A shoulder motor moves a robot's forearm through a rod, and this lever, on the robot's left, drives the rod. Sideways sizes count outward from the robot's middle plane.
- Reducer output: 118 mm across, face at 74 mm, nine M10 screws from outside on an 84 mm circle, an 8 mm dowel among them.
- A bearing pin sits in the hub's centre: 52 mm press seat up to 71 mm, then a 58 mm head that must lie below the reducer's face.
- The rod's middle runs at 41 mm, on a radius of 170 mm. Its bearing turns on a 20 mm pin with an M10 thread in its end.
- A ring on the neighbouring arm reaches out to 52 mm. Its three M4 screws lie on the same 84 mm circle and go in through three of the lever's M10 threads, before the reducer is fitted.
- A fixed head starts at 80 mm, out to a radius of 95 mm; farther out there is room to 115 mm. Straight ahead of the hub it has a 3 mm gauge hole, and one in the lever lines up with it at zero, where the forearm is level and the lever points back, 33° down.
- Peak: 800 N m, with up to 10.4 kN in the rod, 27° from the lever's line.
- 300 a year.

The rod pulls 13 mm beside the lever's face, so its pin tilts in its bore. With 27 mm of seat, the edge pressure is about 130 MPa. That is too near the yield of cast aluminium, so the crank is ductile iron, which can still be sand-cast.

The inner face lies at 54 mm, 2 mm clear of the arm's ring. The web is 19 mm thick and tapers toward the rod. Just before the rod's boss it is 67 mm wide, and the offset pull bends it across its thin side. With the in-plane load, that makes about 70 MPa.

The boss reaches out to 91 mm, past the head's radius where there is room. This gives the pin its depth and leaves a 9 mm floor for the M10 screw that draws it in. The nine M10 threads run right through the hub. The dowel slides into a radial slot, since the 118 mm recess already centres the output.

The model, in CadQuery:

```python
"""Crank."""

import math
import cadquery as cq

CLEAR = {3: 3.4, 4: 4.5, 5: 5.5, 6: 6.6, 8: 9, 10: 11, 16: 18}
DRAFT = 1.5
BLEND = 3
LEAD = 0.5
SLIP = 0.04  # a pilot is this much under its bore
SLOT_PLAY = (1, 0.02)  # a dowel that only clocks a part slides into a slot, this much longer and wider, that points at the pilot or at the other dowel
CRANK_LENGTH = 170
TAIL_DROOP = 33  # with the forearm level, the crank points back and this far down
LINK_DOWEL = (8, 16)
OUTPUT_D, OUTPUT_Z, OUTPUT_CIRCLE = 118, 74, 84
OUTPUT_SCREWS = 9
LINK_FACE = 77  # the arm and the crank reach out to here, round the output
CRANK_INNER = 54
PIN_SEAT, PIN_HEAD = 52, (58, OUTPUT_Z - 3)  # the pin is pressed into the crank, and its head lies under the reducer's output
CRANK_HUB, CRANK_BOSS, CRANK_BOSS_END, CRANK_WEB = 70, 31, 91, (57, 73)
LINK_SEAT_D, LINK_SEAT = 20, 28


def turned(points, x=0):
    """A solid of (radius, z) corners, revolved about the upright axis at x."""
    return cq.Workplane("XZ", origin=(x, 0, 0)).polyline(points).close().revolve(360, (0, 0, 0), (0, 1, 0))


def boss(x, radius, z0, z1):
    """A cast boss that narrows from z0 toward z1."""
    top = radius - abs(z1 - z0) * math.tan(math.radians(DRAFT))
    return turned([(0, z0), (radius, z0), (top, z1), (0, z1)], x)


def lozenge(plane, r0, r1, length):
    """Two circles on the x axis and the tangents between them."""
    sine = (r0 - r1) / length
    cosine = math.sqrt(1 - sine**2)
    return (
        plane.moveTo(r0 * sine, -r0 * cosine)
        .lineTo(length + r1 * sine, -r1 * cosine)
        .threePointArc((length + r1, 0), (length + r1 * sine, r1 * cosine))
        .lineTo(r0 * sine, r0 * cosine)
        .threePointArc((-r0, 0), (r0 * sine, -r0 * cosine))
        .close()
    )


# the casting
web = (
    lozenge(cq.Workplane("XY", origin=(0, 0, CRANK_INNER)), CRANK_HUB - 12, CRANK_BOSS - 3, CRANK_LENGTH)
    .extrude(CRANK_WEB[1] - CRANK_INNER, taper=DRAFT)
    .faces(">Z")
    .edges()
    .fillet(4)
)
# the inside corners, where the web runs into the hub and into the boss
hub_corners = cq.selectors.BoxSelector(
    (CRANK_HUB - 35, -CRANK_HUB, CRANK_INNER - 1), (CRANK_HUB + 5, CRANK_HUB, CRANK_WEB[1] + 2), boundingbox=True
)
boss_corners = cq.selectors.BoxSelector(
    (CRANK_LENGTH - CRANK_BOSS - 5, -CRANK_BOSS - 5, CRANK_INNER - 1),
    (CRANK_LENGTH, CRANK_BOSS + 5, CRANK_WEB[1] + 2),
    boundingbox=True,
)
casting = (
    boss(0, CRANK_HUB, CRANK_INNER, LINK_FACE)
    .union(web)
    .union(boss(CRANK_LENGTH, CRANK_BOSS, CRANK_INNER, CRANK_BOSS_END))
    .edges(hub_corners + boss_corners)
    .fillet(BLEND)
)

# output recess, pin head's recess and shoulder pin seat
recess_r, head_r, pin_r = (OUTPUT_D + SLIP) / 2, (PIN_HEAD[0] + 1) / 2, PIN_SEAT / 2
hub_bore = turned(
    [
        (0, CRANK_INNER - 1),
        (pin_r, CRANK_INNER - 1),
        (pin_r, PIN_HEAD[1] - LEAD),
        (pin_r + LEAD, PIN_HEAD[1]),
        (head_r, PIN_HEAD[1]),
        (head_r, OUTPUT_Z),
        (recess_r, OUTPUT_Z),
        (recess_r, LINK_FACE - LEAD),
        (recess_r + LEAD, LINK_FACE),
        (0, LINK_FACE),
    ]
)

# link pin seat, with its screw hole
link_r, screw_r = LINK_SEAT_D / 2, CLEAR[10] / 2
link_bore = turned(
    [
        (0, CRANK_INNER),
        (link_r + LEAD, CRANK_INNER),
        (link_r, CRANK_INNER + LEAD),
        (link_r, CRANK_INNER + LINK_SEAT),
        (screw_r, CRANK_INNER + LINK_SEAT),
        (screw_r, CRANK_BOSS_END),
        (0, CRANK_BOSS_END),
    ],
    CRANK_LENGTH,
)

taps = (
    cq.Workplane("XY", origin=(0, 0, OUTPUT_Z))
    .polarArray(OUTPUT_CIRCLE / 2, 0, 360, OUTPUT_SCREWS)
    .circle(10 / 2)
    .extrude(CRANK_INNER - OUTPUT_Z)
)

slot_width = LINK_DOWEL[0] + SLOT_PLAY[1]
dowel_slot = (
    cq.Workplane("XY", origin=(OUTPUT_CIRCLE / 2, 0, OUTPUT_Z))
    .slot2D(slot_width + SLOT_PLAY[0], slot_width)
    .extrude(-(LINK_DOWEL[1] / 2 + 1))
    .rotate((0, 0, 0), (0, 0, 1), 360 / OUTPUT_SCREWS / 2)
)

# Each axis has a gauge hole in both its links; the two stand in line at its zero
mark_d, mark_depth = 3, 4
zero_mark = (
    cq.Workplane("XZ", origin=(CRANK_HUB, 0, OUTPUT_Z - 4))
    .polyline([(0, 0), (-mark_depth - 0.3 * mark_d, 0), (-mark_depth, mark_d / 2), (0, mark_d / 2)])
    .close()
    .revolve(360, (0, 0, 0), (1, 0, 0))
    .rotate((0, 0, 0), (0, 0, 1), 180 + TAIL_DROOP)  # zero is with the forearm level
)

result = casting.cut(hub_bore).cut(link_bore).cut(taps).cut(dowel_slot).cut(zero_mark)
```
